The driven bogie's belts hang 12 mm lower than the dolly's skirt, where fingers and loose cables can reach them. Close them in from below and at both ends.

Datum: the motor's axis, at the face where the motor meets its bracket; depth is measured from there toward the bogie. The belts run round pulleys centred at x ±52, 52.5 mm below the axis; their backs are at 51.6 mm radius. They lie between 10 and 34 mm deep, and the bogie's side plate starts at 36. That plate ends 71.5 mm below the axis and at x ±71; the wheels behind it start at 47 mm deep. The motor is 60 mm square. Its bracket has M4 threads on the motor's side at x ±46, 24.5 mm above the axis.

When the belts are tensioned, motor and bracket rise by up to 5 mm, and shift sideways by up to 1 mm, while the pulleys stay. Stay within 116 mm below the axis, the level of the dolly's feet. No load but a knock. 60 yearly.

I screw the guard to the bracket with plain round holes. It then rises with the motor, so its floor needs room for the full 5 mm of take-up. The inside of the floor is 110.5 mm below the motor's axis and the belts reach 104.1, which leaves 6.4 mm at the nominal position and 1.4 at full take-up. The outside is at 112 mm, above the feet.

One blank of 1.5 mm aluminium is laser-cut and folded six times: a floor and two end walls, each with a lip turned inward at 40 mm deep. The lips are folded first, then the floor, and the ends last, with a horned gooseneck punch that reaches under the floor's lip. The ends clear the belts by 2.9 mm, and by 1.9 with the motor shifted fully sideways.

The lips are there because the side plate ends 39 mm above the floor and 35.5 mm short of each end wall. With plain walls 34 mm deep, a finger would fit through the 13 mm between guard and wheel to the running belts. The lips leave 7 mm to the wheels, too little for a finger. The floor's lip reaches up to 78 mm below the axis, which leaves 6.5 mm under the side plate at the nominal position and 1.5 at full take-up. The ends' lips reach in to x ±74, 3 mm from the side plate, and 2 with the motor shifted fully sideways. They run only from 77 mm below the axis upward, so that they stop 1 mm above the floor's lip and don't run into it.

The back is cut out round the motor, with 1 mm either side, so the guard comes off downward with the motor in place. Tumbling takes off the sharp edges.

The model, in FreeCAD:

```python
"""Belt guard. Closes the belts in from below, where the skirt ends; z = 0 lies on the motor bracket. It rises with the motor, and clears the belts at full take-up."""

import FreeCAD as App
import Part
from FreeCAD import Vector
import math

SIDES = (-1, 1)
CLEARANCE = {3: 3.4, 4: 4.5, 5: 5.5, 6: 6.6, 8: 9, 10: 11}
SHEET = 1.5
WHEEL_X = 52
BLOCK_W = 36
CHEEK_T = 8
CHEEK_R = 19
WHEEL_PULLEY_D = 100
MOTOR_Z = 52.5
MOTOR_Y = 62
BRACKET_HALF = 58
BRACKET_SCREW_Z = 77
TAKE_UP = 5
GUARD_SCREW_XY = [(s * 46, BRACKET_SCREW_Z - MOTOR_Z) for s in SIDES]
SERVO = 60


def fold(z, r, up):
    """A quarter arc about (0, 0, z), from the x axis to straight above or below."""
    k = r * math.sqrt(0.5)
    return Part.Arc(Vector(r, 0, z), Vector(k, 0, z + up * k), Vector(0, 0, z + up * r)).toShape()


def strip(z, up, flat, length):
    """A fold and the flat next to it, along +y; the flat's outline runs from the outer arc to the inner one."""
    outer, inner = fold(z, 2 * t, up), fold(z, t, up)
    sides = Part.makePolygon([Vector(x, 0, h) for x, h in flat]).Edges
    if up < 0:
        close = Part.makeLine(Vector(0, 0, z - t), Vector(0, 0, z - 2 * t))
    else:
        close = Part.makeLine(Vector(t, 0, z), Vector(2 * t, 0, z))
    return Part.Face(Part.Wire([outer] + sides + [inner, close])).extrude(Vector(0, length, 0))


def wall(length):
    """Folds up from the back sheet, whose edge is at x = 0."""
    return strip(t, -1, [(2 * t, t), (2 * t, t + deep), (t, t + deep), (t, t)], length)


def lip(width, length):
    """Folds inward from the top of a wall."""
    z = t + deep
    return strip(z, 1, [(0, z + 2 * t), (-width, z + 2 * t), (-width, z + t), (0, z + t)], length)


t, notch, top, deep = SHEET, SERVO / 2 + 1, BRACKET_SCREW_Z - MOTOR_Z + 11, MOTOR_Y - BLOCK_W / 2 - CHEEK_T - 0.5
half, bottom = WHEEL_X + WHEEL_PULLEY_D / 2 + 3, -MOTOR_Z - WHEEL_PULLEY_D / 2 - TAKE_UP - 1.5
lip_top, lip_end = -MOTOR_Z - CHEEK_R - TAKE_UP - 1.5, WHEEL_X + CHEEK_R + 3  # the lips keep fingers out, and clear the bogie's side plate at full take-up

outline = [(half, bottom), (half, 0), (BRACKET_HALF, top), (notch, top), (notch, -notch)]
outline += [(-x, y) for x, y in reversed(outline)]
outline.append(outline[0])
back = Part.Face(Part.makePolygon([Vector(x, y, -t) for x, y in outline])).extrude(Vector(0, 0, t))

floor = [
    s.rotated(Vector(0, 0, 0), Vector(0, 0, 1), -90).translated(Vector(-half, bottom, 0))
    for s in (wall(2 * half), lip(lip_top - bottom, 2 * half))
]
end = [
    (wall(-bottom), bottom),
    (lip(half - lip_end, -lip_top - 1), lip_top + 1),  # stops 1 mm above the floor's lip
]
ends = []
for s, y in end:
    ends.append(s.translated(Vector(half, y, 0)))
    ends.append(s.mirror(Vector(0, 0, 0), Vector(1, 0, 0)).translated(Vector(-half, y, 0)))
guard = back.multiFuse(floor + ends).removeSplitter()

for x, y in GUARD_SCREW_XY:
    guard = guard.cut(Part.makeCylinder(CLEARANCE[4] / 2, t + 1, Vector(x, y, -t - 0.5)))

result = guard
Part.show(result)
```
